Two 5.5 mm leads leave a motor under a screwed-down hood, and a small piece beneath them must close the front of the opening in the motor's end bell, support a rubber grommet, and form the lower half of a clamp that resists 40 N of pull on each lead. Heights count from the hood's seat and lengths back from its front face. The bell has a recess 22 wide, 7 long and 1.5 deep with R2.5 rear corners, over a notch that narrows from 16.9 to 16.2 mm beneath it. The notch runs on to 15 mm back, and must stay open behind the recess for the wires of one lead. The leads lie at ±3.8 mm, 4.2 high. The grommet fills the first 4.2 mm and has a slit under each lead, 2.4 mm wide at the bottom and 1.2 at a height of 1.4. The hood's upper jaw stands from 4.4 to 6.4 mm back, with its seats 6.4 high. The case reaches 100 °C; 50,000 are needed a year.

The piece must stay stiff at 100 °C and does several small jobs at once, so it is injection-moulded in PA6-GF30.

A plate 21.6 x 6.8 x 1.5 mm drops into the recess and lies flush with the hood's seat. A tapered keel below it, 15.6 mm wide, leads it into the notch, and the recess then holds the plate sideways within 0.2 mm.

The jaw stands directly under the hood's. Its two seats have a 3.2 mm radius and lie 2 mm high, so 4.4 mm remain for a 5.5 mm jacket and each side bites 0.55 mm. Half of the leads' 80 N, 3 mm up on a jaw 17.2 wide and 2 thick, bends it at 40 x 3 / 11.5 = 10 MPa.

Two ribs run forward from the jaw. They have the slits' own section and end 1.4 mm high, just below the jackets, so they fill the grommet's slits without lifting the leads.

The part in FreeCAD (millimetres):

```python
"""Lead saddle. It shuts the front of the rear bell's notch, carries the grommet, and is the lower jaw of the lead clamp."""

import math

import FreeCAD as App
import Part
from FreeCAD import Vector

EDGE_R = 0.8
LEAD_IN = 0.4
LEDGE_W, LEDGE_L, LEDGE_DEPTH, LEDGE_R = 22, 7, 1.5, 2.5
HOOD_WALL = 2
HOOD_DRAFT = 1
CHANNEL_W = 18
CABLE_D, CABLE_Y, CABLE_Z = 5.5, 3.8, 4.2
LIP_T = 2
GROMMET_NECK = HOOD_WALL + 0.2
SLIT_W, SLIT_MOUTH, SLIT_H = 1.2, 2.4, 1.4  # the grommet opens underneath to go over the finished leads
JAW_AT, JAW_T, JAW_R, JAW_GAP, BITE = GROMMET_NECK + LIP_T + 0.2, 2, 3.2, 0.8, 0.55
KEEL_W = 15.6
KEEL_H = 2
KEEL_DRAFT = 10
SADDLE_PLAY = 0.1


def rectangle(x, z, length, width, r=0):
    """A level rectangle centred on (x, 0, z), with corners of radius r."""
    dx, dy = length / 2 - r, width / 2 - r
    corners = [Vector(x + dx, dy, z), Vector(x - dx, dy, z), Vector(x - dx, -dy, z), Vector(x + dx, -dy, z)]
    if r == 0:
        return Part.makePolygon(corners + corners[:1])
    arcs = [Part.makeCircle(r, p, Vector(0, 0, 1), 90 * i, 90 * (i + 1)) for i, p in enumerate(corners)]
    edges = []
    for arc, following in zip(arcs, arcs[1:] + arcs[:1]):
        start = arc.valueAt(arc.LastParameter)
        end = following.valueAt(following.FirstParameter)
        edges += [arc, Part.makeLine(start, end)]
    return Part.Wire(edges)


def jaw_seats(side):
    """The two round seats of the upper (1) or lower (-1) jaw, across the leads."""
    z = CABLE_Z + side * (CABLE_D / 2 - BITE - JAW_R)
    return [Part.makeCylinder(JAW_R, LEDGE_L, Vector(-LEDGE_L, y, z), Vector(1, 0, 0)) for y in (-CABLE_Y, CABLE_Y)]


def slits(x, height):
    """The section of the grommet's two slits, which narrow toward the leads."""
    top = SLIT_MOUTH - (SLIT_MOUTH - SLIT_W) * height / SLIT_H
    section = []
    for y in (-CABLE_Y, CABLE_Y):
        points = [
            Vector(x, y - SLIT_MOUTH / 2, 0),
            Vector(x, y + SLIT_MOUTH / 2, 0),
            Vector(x, y + top / 2, height),
            Vector(x, y - top / 2, height),
        ]
        section.append(Part.Face(Part.makePolygon(points + points[:1])))
    return section


length = LEDGE_L - 2 * SADDLE_PLAY
width = LEDGE_W - 4 * SADDLE_PLAY
plate = Part.makeBox(length, width, LEDGE_DEPTH, Vector(-LEDGE_L / 2 - length / 2, -width / 2, -LEDGE_DEPTH))
back_corners = [
    e for e in plate.Edges
    if e.CenterOfMass.x < -LEDGE_L / 2 and abs(e.CenterOfMass.z + LEDGE_DEPTH / 2) < 1e-6
]
plate = plate.makeFillet(LEDGE_R, back_corners)

inset = KEEL_H * math.tan(math.radians(KEEL_DRAFT))
keel_l = length - 2 * SADDLE_PLAY
keel = Part.makeLoft([
    rectangle(-LEDGE_L / 2, -LEDGE_DEPTH, keel_l, KEEL_W, EDGE_R),
    rectangle(-LEDGE_L / 2, -LEDGE_DEPTH - KEEL_H, keel_l - 2 * inset, KEEL_W - 2 * inset, EDGE_R - inset),
], True, True)

jaw_h = CABLE_Z - JAW_GAP / 2
inset = jaw_h * math.tan(math.radians(HOOD_DRAFT))
jaw_w = CHANNEL_W - 2 * LEAD_IN
jaw = Part.makeLoft([
    rectangle(-JAW_AT - JAW_T / 2, 0, JAW_T, jaw_w),
    rectangle(-JAW_AT - JAW_T / 2, jaw_h, JAW_T - 2 * inset, jaw_w - 2 * inset),
], True, True)
jaw = jaw.cut(jaw_seats(-1))

# Two ribs fill the grommet's slits
ribs = [s.extrude(Vector(-JAW_AT - JAW_T / 2, 0, 0)) for s in slits(-SADDLE_PLAY, SLIT_H)]

result = plate.multiFuse([keel, jaw] + ribs).removeSplitter()
Part.show(result)
```
